Each small wheel that presses a track belt onto the glass needs an axle that turns with it, 900 a year in all. The wheel is centred at 0, with an 18.1 mm bore from −15 to +15 and a 6 mm hole across its middle. Two 6002 bearings, 15 mm bore and 9 mm wide, sit with their inner rings from 70 to 79 on both sides and must be clamped endwise.

When the machine rocks over a panel edge, one wheel may carry half its weight, 300 N. Speed is about 210 rpm. The axle runs wet. The machine is over its weight target, so grams count.

Half of 300 N at each bearing, 74.5 mm from the middle, gives 11 Nm at the centre. There the wheel's cross hole leaves about 250 mm³ of section modulus in an 18 mm bar, so the stress is near 45 MPa. Strength doesn't call for steel, and aluminium saves about 1.1 kg over the six axles of a machine. I take 7075 because its hardness suits a hole that a grooved pin is driven into.

The axle is the same at both ends, so it can't go in the wrong way round. The 18 mm middle ends in shoulders at ±70 for the inner rings. The 15 mm journals stop 0.3 mm short of the bearings' outer faces, so a washer under an M6 screw pulls on the ring. Each end is tapped 17 mm deep. The pieces are turned from bright bar and anodised against the water.

The part in OpenSCAD (millimetres):

```openscad
// Road axle.

$fn = 96;

SHEET = 2;
PITCH = 1;        // M6
TAP_DRILL = 5;    // M6
PLATE_GAP = 110;
AXLE_D = 18;
JOURNAL_D = 15;
BEARING_W = 9;
WHEEL_PIN = 6;
FLANGE_H = 22;
PLATE_OUT = PLATE_GAP / 2 + SHEET;
BEARING_OUT = PLATE_OUT + FLANGE_H;
AXLE_END = BEARING_OUT - 0.3;  // short of the bearing's face, so that the washer clamps the ring

eps = 0.01;

// A centred rod with both its rims broken by size.
module chamfered_rod(d, length, size) {
    hull() {
        cylinder(d = d, h = length - 2 * size, center = true);
        cylinder(d = d - 2 * size, h = length, center = true);
    }
}

// A blind tapped hole, from its mouth at z = 0 down to the drill's point.
module tapped(d, depth) {
    core = TAP_DRILL / 2;
    floor_z = -(depth + 2 * PITCH);
    rotate_extrude()
        polygon([
            [0, eps],
            [d / 2 + 0.4 + eps, eps],
            [d / 2, -0.4],
            [d / 2, -depth],
            [core, -depth],
            [core, floor_z],
            [0, floor_z - 0.6 * core]
        ]);
}

module road_axle() {
    difference() {
        union() {
            chamfered_rod(AXLE_D, 2 * (BEARING_OUT - BEARING_W), 0.3);
            chamfered_rod(JOURNAL_D, 2 * AXLE_END, 0.5);
        }
        for (end = [0, 1])
            mirror([0, 0, end])
                translate([0, 0, AXLE_END])
                    tapped(6, 17);
        rotate([0, 90, 0])
            cylinder(d = WHEEL_PIN, h = AXLE_D + 2, center = true);
    }
}

road_axle();
```
